The crankcase of a plunger pump is open at the back so that the connecting rods' screws can be reached. This cover closes it. Datum: the crankshaft's axis at mid-width, seen from behind.

- The case's face takes a 1 mm rubber gasket, 206 x 158 mm. Four M6 threads lie at ±92 mm across and ±68 mm up and down.
- The opening is up to 186 mm wide, and the floor of the oil sump lies 69 mm below the datum.
- An oil sight glass, G3/4, is centred 5 mm above the datum.
- A G3/8 drain plug must empty the sump completely.
- Both fittings seal on flat gaskets and need 12 mm of thread.
- Hot splash oil inside without pressure; rain and mud outside. 1,000 a year.

Nothing loads this cover but its screws and fittings, so the casting decides its shape. I sand cast it in aluminium A356, mill the joint face and the two port faces, and paint it with those faces masked.

The flange is 208 x 160 mm and 9 mm thick. Inside it a dome rises to 24 mm, hollowed so that roof and sides are about 8 mm. Walls this even cool together. The two bosses are the exceptions. The sight glass's is cast solid above the hollow, 14.5 mm thick with its milling stock. The drain's, cast solid from the joint face to its top, is about 20 mm thick and sets last. The foundry must feed both from risers or chill them, or their threads may be porous. The dome's sides have 8 degrees of draft and the flange 2.

Each port has a round boss that stands 4 mm above the dome, which gives the gasket a flat milled seat and the thread its length.

The drain sits 61 mm below the datum. Its 15.25 mm core hole then reaches down to 68.6 mm, within 0.4 mm of the sump's floor at 69, and runs straight through to the joint face, so no puddle stays behind a lip. A 15.5 mm hole would reach 0.1 mm lower, but it is 0.1 mm over the widest core that a G3/8 thread allows, 15.395 mm.

The part in FreeCAD (millimetres):

```python
"""Rear cover."""

import math

import FreeCAD as App
import Part
from FreeCAD import Vector

BOTH = (-1, 1)
CLEAR = {6: 6.6, 8: 9, 10: 11, 12: 13.5}
G38 = (16.7, 1.337)
G34 = (26.4, 1.814)
PORT = 12
CASE_STOCK = 2.5
COVER = (208, 160)
COVER_FLANGE = 9
COVER_DOME = 24
COVER_TOP = 28
COVER_SCREWS = [(a * 92, b * 68) for a in BOTH for b in BOTH]
COVER_PORTS = [(0, 5, G34), (0, -61, G38)]  # sight glass; drain, level with the sump's floor


def rounded_rectangle(w, h, corner, z):
    x, y = w / 2 - corner, h / 2 - corner
    centres = [(x, y), (-x, y), (-x, -y), (x, -y)]
    arcs = [
        Part.makeCircle(corner, Vector(cx, cy, z), Vector(0, 0, 1), 90 * i, 90 * (i + 1))
        for i, (cx, cy) in enumerate(centres)
    ]
    edges = []
    for i, arc in enumerate(arcs):
        following = arcs[(i + 1) % 4]
        edges += [arc, Part.makeLine(arc.Vertexes[-1].Point, following.Vertexes[0].Point)]
    return Part.Wire(edges)


def drafted(w, h, corner, bottom, top, taper):
    """A rounded rectangle drawn at the bottom and extruded with draft to the top."""
    inset = (top - bottom) * math.tan(math.radians(taper))
    lower = rounded_rectangle(w, h, corner, bottom)
    upper = rounded_rectangle(w - 2 * inset, h - 2 * inset, corner - inset, top)
    return Part.makeLoft([lower, upper], True, True)


def fillet_top(shape, radius):
    top = shape.BoundBox.ZMax
    return shape.makeFillet(radius, [e for e in shape.Edges if e.BoundBox.ZMin > top - 0.1])


def fillet_within(shape, radius, box):
    """Fillet the edges whose centres lie in the box."""
    return shape.makeFillet(radius, [e for e in shape.Edges if box.isInside(e.CenterOfMass)])


def cover_casting():
    w, h = COVER
    flange = drafted(w, h, 10, -CASE_STOCK, COVER_FLANGE, 2)
    dome = fillet_top(drafted(w - 36, h - 30, 32, 0, COVER_DOME, 8), 2.2)
    # the foot of the dome, inside the flange's outer edge
    foot = App.BoundBox(-90, -70, COVER_FLANGE - 0.1, 90, 70, COVER_FLANGE + 0.1)
    casting = fillet_within(flange.fuse(dome), 2.2, foot)

    for x, y, (d, _) in COVER_PORTS:
        bottom, top = COVER_FLANGE - 1, COVER_TOP + CASE_STOCK
        boss = Part.makeCone(d / 2 + 7, d / 2 + 6, top - bottom, Vector(x, y, bottom))
        # the seam where the boss meets the dome and the flange
        r = d / 2 + 8
        seam = App.BoundBox(x - r, y - r, COVER_FLANGE - 0.5, x + r, y + r, COVER_DOME + 1)
        casting = fillet_within(casting.fuse(boss), 2, seam)
    return casting


def cover_core():
    core = drafted(COVER[0] - 52, COVER[1] - 46, 24, -CASE_STOCK, COVER_DOME - 8, 8)
    return fillet_top(core, 3)


cover = (
    cover_casting()
    .cut(cover_core())
    .common(Part.makeBox(300, 300, COVER_TOP, Vector(-150, -150, 0)))
)
for x, y in COVER_SCREWS:
    cover = cover.cut(Part.makeCylinder(CLEAR[6] / 2, COVER_TOP, Vector(x, y, 0)))
for x, y, (d, pitch) in COVER_PORTS:
    drill = round(4 * (d - pitch)) / 4  # 24.5 for G3/4; 15.25 for G3/8, whose core may be 15.395 at most
    depth = PORT + 4
    cover = cover.cut(Part.makeCylinder(drill / 2, COVER_TOP, Vector(x, y, 0)))
    cover = cover.cut(Part.makeCylinder(d / 2, depth, Vector(x, y, COVER_TOP - depth)))

result = cover
Part.show(result)
```
